The slow shaft of a worm reducer carries the wheel between two bearings and a customer's sprocket outside. Distances run from the wheel's middle, in mm, the sprocket's side positive.
- Wheel: bore 57.15, hub from −28 to +28, pressed on, 12.7 square key 50.8 long with round ends.
- Taper bearings: bore 55, cones 21 long, inner faces at ±54.2, abutment 64 or more. Load centres at ±55.
- A loose ring fills the space from the hub to the cone on the negative side.
- Seal: 50.8 track, +84 to +92, where the case ends. A closed plug begins at −82.5.
- Sprocket: 50.8 bore, 12.7 square key 76.2 long; at least 100 of free shaft.
- 260 N m at 58 rpm, endless, with a chain pull of 8 kN at +162 in any direction.
- 1,500 a year.

Chain pull, not torque, sizes this shaft. At the near bearing the moment is 8 kN × 107 mm = 856 N m, or 52 MPa in the 55 mm seat. Where the 50.8 mm extension begins, 83 mm from the chain, it is 52 MPa again. The steps are cut without a radius, so I allow for three times that, about 160 MPa; C45 stands it without hardening.

The shaft is turned from bar and ground between centres on its seats and seal track. A 64 mm collar from 28 to 54.2 mm stops the wheel on one face and the bearing on the other. The wheel's seat is 57.2 mm, a 0.05 mm press, with a 4 mm ramp to start it. The wheel, the ring and the far bearing go on from the plain end, which stops at −77 mm, clear of the plug.

The extension ends at 208 mm, so 116 mm stands free. Its keyway is 92 mm long and open at the end.

The part in FreeCAD (millimetres):

```python
"""Output shaft. The extension takes a 2 in hub on a 1/2 in square key (ANSI B17.1)."""

import math
import FreeCAD as App
import Part
from FreeCAD import Vector

INCH = 25.4
THICK_LEAF, THIN_LEAF = 0.2, 0.05
PACK = (THICK_LEAF, THIN_LEAF, THIN_LEAF, THICK_LEAF)
GASKET_T = sum(PACK)  # the pack of shims under each bearing cover
SIDE_X = 56.5
OUT_BEARING = dict(bore=55, od=100, width=22.75, cone=21, cup=18, roller=10.6, rollers=20, angle=14.931, lean=13.149, apex=-154.252, reach=170.338)
BEARING_GRIP = 0.025
END_PLAY = 0.05  # of the shaft in its bearings, cold
OUT_SEAL = (2 * INCH, 2.625 * INCH, 8)
SHAFT_LEAD = (1.75, 4.5)
OUT_CUP_Z = 20
COVER_X = SIDE_X + GASKET_T
WHEEL_HUB_L = 56
WHEEL_BORE, WHEEL_GRIP, WHEEL_LEAD = 2.25 * INCH, 0.05, 4
KEY = INCH / 2
WHEEL_KEY_L = 2 * INCH
KEY_GRIP = 0.02
OUT_D, OUT_END, OUT_KEYWAY_L, CENTRE_DEPTH = OUT_SEAL[0], 208, 92, 5
OUT_CUP_X = COVER_X + OUT_CUP_Z
OUT_COLLAR_D = 64
OUT_SPACER_L = OUT_CUP_X - END_PLAY / 2 - OUT_BEARING["width"] - WHEEL_HUB_L / 2


def tan(degrees):
    return math.tan(math.radians(degrees))


def key_seat(d, key):
    """From the axis to the middle of a square inch key, which lies half in the shaft at its sides."""
    return math.sqrt(d * d - key * key) / 2


def turned(points):
    """The solid that a (radius, z) outline sweeps about Z."""
    corners = [Vector(r, 0, z) for r, z in points]
    face = Part.Face(Part.makePolygon(corners + corners[:1]))
    return face.revolve(Vector(0, 0, 0), Vector(0, 0, 1), 360)


def keyway(x, z, length, width):
    """A round-ended cutter along Z, centred on z, with its floor at x."""
    r = width / 2
    low, high = z - length / 2 + r, z + length / 2 - r
    a, b = Vector(x, -r, low), Vector(x, -r, high)
    c, d = Vector(x, r, high), Vector(x, r, low)
    wire = Part.Wire([
        Part.LineSegment(a, b).toShape(),
        Part.Arc(b, Vector(x, 0, high + r), c).toShape(),
        Part.LineSegment(c, d).toShape(),
        Part.Arc(d, Vector(x, 0, low - r), a).toShape(),
    ])
    return Part.Face(wire).extrude(Vector(KEY, 0, 0))


def shaft_outline():
    """The output shaft's (radius, z) from its blind end; the wheel is pressed up to the collar."""
    seat, hub, collar, out = [d / 2 for d in (OUT_BEARING["bore"] + BEARING_GRIP, WHEEL_BORE + WHEEL_GRIP, OUT_COLLAR_D, OUT_D)]
    half, cone = WHEEL_HUB_L / 2, WHEEL_HUB_L / 2 + OUT_SPACER_L
    return [(seat - 1, -OUT_CUP_X), (seat, 1 - OUT_CUP_X), (seat, -half), (hub, WHEEL_LEAD - half), (hub, half),
            (collar, half), (collar, cone), (seat, cone), (seat, OUT_CUP_X - 1), (out, OUT_CUP_X + 2),
            (out, OUT_END - SHAFT_LEAD[1]), (out - SHAFT_LEAD[0], OUT_END)]


centre = CENTRE_DEPTH * tan(30)  # it is ground between these centre holes
shaft = turned([(0, CENTRE_DEPTH - OUT_CUP_X), (centre, -OUT_CUP_X), *shaft_outline(), (centre, OUT_END), (0, OUT_END - CENTRE_DEPTH)])
for d, z, length in ((WHEEL_BORE, 0, WHEEL_KEY_L), (OUT_D, OUT_END, 2 * OUT_KEYWAY_L)):
    shaft = shaft.cut(keyway(key_seat(d, KEY) - KEY / 2, z, length, KEY - KEY_GRIP))

result = shaft
Part.show(result)
```
